The wrist head links the robot's bend axis to its turning tool flange. Datum: wrist centre, x along the flange's axis, y along the bend axis.

- Bend shaft: a 64 mm disc with its face at y = −62.5 and M5 threads at 26 mm radius, at 55°, 125°, 235° and 305°. The forearm's face is at y = −70.
- Flange bearing: 80 mm outside, x 59 to 72. Its clamping ring has six M4 screws on a 99 circle, two of them at y = 0, and starts at x = 70.2.
- Flange gear: 74 mm across, x 48 to 56. Behind it a 62 × 7 seal, x 39 to 46.
- Pinion shaft: parallel to x at y = −45. Bearings 26 mm outside, x 22 to 38; a 31 mm mitre gear at x 10.5 to 21.5 meets its mate on the bend axis. A 32 × 7 sealing cap, x −35 to −28, closes the mitre gears' room.
- Cable sleeve: 46 mm outside, x 29 to 35.

Peaks: 55 N m about y, 22 about x. The gears run in grease. 400 a year.

Nearly every inside surface is a bearing, seal or gear room that has to be bored anyway. So I cast the head solid in A356, without a core, and bore it from three sides.

Its shape follows the two axes: a hub 80 mm across on the bend axis and a ring 110 mm across on the flange's. The ring leaves 15 mm round the bearing, enough for the M4 threads. The bearing's seat is 11 mm deep for a 13 mm bearing, so the clamping ring presses on the bearing and not on the head. A shallow recess round the seat takes an O-ring for the gap.

The four M5 screws go in from the open side and have 29 mm of metal under their heads, a long grip that keeps its preload. At peak each resists 55 / (4 × 0.026) = 530 N. The hub's face stops at y = −68, 2 mm clear of the forearm. Two M10 × 1 ports let grease in and out.

The model, in CadQuery:

```python
"""Wrist head."""

import math
import cadquery as cq

STOCK, DRAFT, LEAD_IN = 3, 1.2, 0.5
SNUG = 0.01
NIP = 0.2
SHIM = 0.5
PITCH = {3: 0.5, 4: 0.7, 5: 0.8, 6: 1, 8: 1.25, 10: 1.5, 12: 1.75, 16: 2}
CLEAR = {3: 3.4, 4: 4.5, 5: 5.5, 6: 6.6, 8: 9, 10: 11, 12: 13.5, 16: 18}


def tapped(face, spots, d, depth):
    """Blind tapped holes, down from a workplane that looks out of the face."""
    core, deep = d / 2 - PITCH[d] / 2, depth + 2.5 * PITCH[d]
    tip = deep + core * math.tan(math.radians(20))
    section = [(0, 0), (d / 2, 0), (d / 2, -depth), (core, -depth), (core, -deep), (0, -tip)]
    hole = cq.Workplane("XZ").polyline(section).close().revolve(360, (0, 0), (0, 1)).val()
    return face.pushPoints(spots).eachpoint(lambda loc: hole.moved(loc), True)


def zero_mark(at, d=2, depth=1):
    """A dimple. The two of a joint stand together at its zero, where the encoder is mastered."""
    r = d / 2
    section = [(0, 0), (r, 0), (r, -depth), (0, -depth - 0.6 * r)]
    return cq.Workplane("XZ", origin=at).polyline(section).close().revolve(360, (0, 0), (0, 1))


def polar(r, angle):
    return r * math.cos(math.radians(angle)), r * math.sin(math.radians(angle))


def circle_of(count, pcd, start=0):
    return [polar(pcd / 2, start + 360 * k / count) for k in range(count)]


def drafted_ends(casting, plane, start, end, half):
    """Trims a casting that lies along u, parted at v = 0, to two ends that fall away from the parting."""
    lean = half * math.tan(math.radians(DRAFT))
    corners = [(start, 0), (start + lean, -half), (end - lean, -half), (end, 0), (end - lean, half), (start + lean, half)]
    return casting.intersect(cq.Workplane(plane).polyline(corners).close().extrude(300, both=True))


GROOVE_WIDE = 2.7
GROOVE_DEEP = 1.6
CIRCLIP_GROOVE = 27.2
CIRCLIP_SLOT = 1.3
J6_PINION_TEETH, J6_WHEEL_TEETH = 18, 72  # module 1
LAY_AT = (-(J6_PINION_TEETH + J6_WHEEL_TEETH) / 2, 0)
MITRE_OUTSIDE = 31
MITRE_BACK = 21.5
LAY_BEARING, LAY_SEAT = (10, 26, 8), MITRE_BACK + SHIM  # an end screw clamps mitre, shim and inner rings; a circlip holds the outer rings
LAY_SHOULDER = LAY_SEAT + 2 * LAY_BEARING[2]
HEAD_SCREWS = [polar(26, a) for a in (55, 125, 235, 305)]
J5_FLANGE = 62.5
HEAD_IN, HEAD_OUT, HEAD_HUB, HEAD_RING, RING_BACK, RING_FACE, HEAD_SCREW_SEAT = -26, -68, 40, 55, 36, 70, -33.5
J6_BEARING, J6_RETAINER_SCREWS, MITRE_ROOM, CAP_SEAT = (50, 80, 13), circle_of(6, 99, 30), MITRE_OUTSIDE + 1, -35
RETAINER_SEAL = RING_FACE + NIP - GROOVE_DEEP  # an O-ring round the bearing seals the gap under its retainer
SLEEVE_MOUTH = 29
SLEEVE_SHOULDER = 35
SLEEVE_SEAT = 46


def head_skin():
    hub = (
        cq.Workplane("XZ", origin=(0, HEAD_OUT - 4, 0))
        .circle(HEAD_HUB)
        .extrude(-(HEAD_IN + 0.5 - (HEAD_OUT - 4)))
        .faces(">Y").edges().fillet(7)
    )
    hub = drafted_ends(hub, "YZ", HEAD_OUT - STOCK, HEAD_IN, 60)

    ring = (
        cq.Workplane("YZ", origin=(RING_BACK - 1.5, 0, 0))
        .circle(HEAD_RING)
        .extrude(RING_FACE + 4 - (RING_BACK - 1.5))
        .faces("<X").edges().fillet(18)
    )
    ring = drafted_ends(ring, "XZ", RING_BACK - 1, RING_FACE + 3.5, 60)

    start, end = RING_BACK + 1, SLEEVE_MOUTH - 1
    tip = 33 - (start - end) * math.tan(math.radians(25))
    sleeve = (
        cq.Workplane("XY")
        .polyline([(end, 0), (end, tip), (start, 33), (start, 0)])
        .close()
        .revolve(360, (0, 0), (1, 0))
    )
    sleeve = drafted_ends(sleeve, "XZ", SLEEVE_MOUTH, RING_FACE, 60)

    u1, v0, v1 = RING_FACE + 2.8, HEAD_OUT - 2.4, HEAD_IN - 3
    web = (
        cq.Workplane("XY", origin=(u1 / 2, (v0 + v1) / 2, 0))
        .placeSketch(cq.Sketch().rect(u1, v1 - v0).vertices().fillet(2))
        .extrude(33, taper=DRAFT)
    )
    return hub.union(ring).union(sleeve).union(web).union(web.mirror("XY"))


# Machined faces
ring_facing = cq.Workplane("YZ", origin=(RING_FACE, -8, 0)).rect(132, 116).extrude(3 * STOCK)
flange_facing = cq.Workplane("XZ", origin=(16, HEAD_OUT, 0)).rect(120, 88).extrude(3 * STOCK)

# Bearing and sleeve bores, from the ring face
bearing_r, seat_r = J6_BEARING[1] / 2, SLEEVE_SEAT / 2
ring_bore = (
    cq.Workplane("XY")
    .polyline([
        (SLEEVE_MOUTH - 1, 0),
        (SLEEVE_MOUTH - 1, seat_r),
        (SLEEVE_SHOULDER - LEAD_IN, seat_r),
        (SLEEVE_SHOULDER, seat_r + LEAD_IN),
        (SLEEVE_SHOULDER, 51.5 / 2),
        (39, 51.5 / 2),
        (39, 31),
        (46 - LEAD_IN, 31),
        (46, 31 + LEAD_IN),
        (46, 38),
        (59, 38),
        (59, bearing_r),
        (RETAINER_SEAL - LEAD_IN, bearing_r),
        (RETAINER_SEAL, bearing_r + LEAD_IN),
        (RETAINER_SEAL, bearing_r + GROOVE_WIDE),
        (RING_FACE, bearing_r + GROOVE_WIDE),
        (RING_FACE, 0),
    ])
    .close()
    .revolve(360, (0, 0), (1, 0))
)

# Layshaft bore, with its circlip groove
lay_r = (LAY_BEARING[1] - SNUG) / 2
lay_bore = (
    cq.Workplane("XY", origin=(0, LAY_AT[0], 0))
    .polyline([
        (-HEAD_HUB - 1, 0),
        (-HEAD_HUB - 1, (MITRE_ROOM + 1) / 2),
        (CAP_SEAT, (MITRE_ROOM + 1) / 2),
        (CAP_SEAT, MITRE_ROOM / 2),
        (18, MITRE_ROOM / 2),
        (18, lay_r + LEAD_IN),
        (18 + LEAD_IN, lay_r),
        (LAY_SEAT - CIRCLIP_SLOT, lay_r),
        (LAY_SEAT - CIRCLIP_SLOT, CIRCLIP_GROOVE / 2),
        (LAY_SEAT, CIRCLIP_GROOVE / 2),
        (LAY_SEAT, lay_r),
        (LAY_SHOULDER, lay_r),
        (LAY_SHOULDER, 11),
        (LAY_SHOULDER + 20, 11),
        (LAY_SHOULDER + 20, 0),
    ])
    .close()
    .revolve(360, (0, 0), (1, 0))
)

# Flange bore
flange_bore = (
    cq.Workplane("XY")
    .polyline([
        (0, HEAD_OUT),
        (32 + LEAD_IN, HEAD_OUT),
        (32, HEAD_OUT + LEAD_IN),
        (32, -J5_FLANGE),
        ((MITRE_ROOM + 1) / 2, -J5_FLANGE),
        ((MITRE_ROOM + 1) / 2, -48),
        (0, -48),
    ])
    .close()
    .revolve(360, (0, 0), (0, 1))
)

# Screw holes
retainer_holes = tapped(cq.Workplane("YZ", origin=(RING_FACE, 0, 0)), J6_RETAINER_SCREWS, 4, 11)
head_holes = (
    cq.Workplane("XZ", origin=(0, -J5_FLANGE, 0))
    .pushPoints(HEAD_SCREWS)
    .circle(CLEAR[5] / 2)
    .extrude(-30)
)
head_screw_seats = (
    cq.Workplane("XZ", origin=(0, HEAD_SCREW_SEAT, 0))
    .pushPoints(HEAD_SCREWS)
    .circle(9.5 / 2)
    .extrude(-(HEAD_IN + 2 - HEAD_SCREW_SEAT))
)

# Grease ports
lay_port = cq.Workplane("XY", origin=(0, LAY_AT[0], -HEAD_HUB)).circle(5).extrude(26)
ring_port = cq.Workplane("XZ", origin=(52.5, HEAD_RING, 0)).circle(5).extrude(18)

head = (
    head_skin()
    .cut(ring_facing)
    .cut(ring_bore)
    .cut(retainer_holes)
    .cut(lay_bore)
    .cut(flange_facing)
    .cut(flange_bore)
    .cut(head_holes)
    .cut(head_screw_seats)
    .cut(lay_port)
    .cut(ring_port)
    .cut(zero_mark((0, -65, HEAD_HUB)))
)

result = head
```
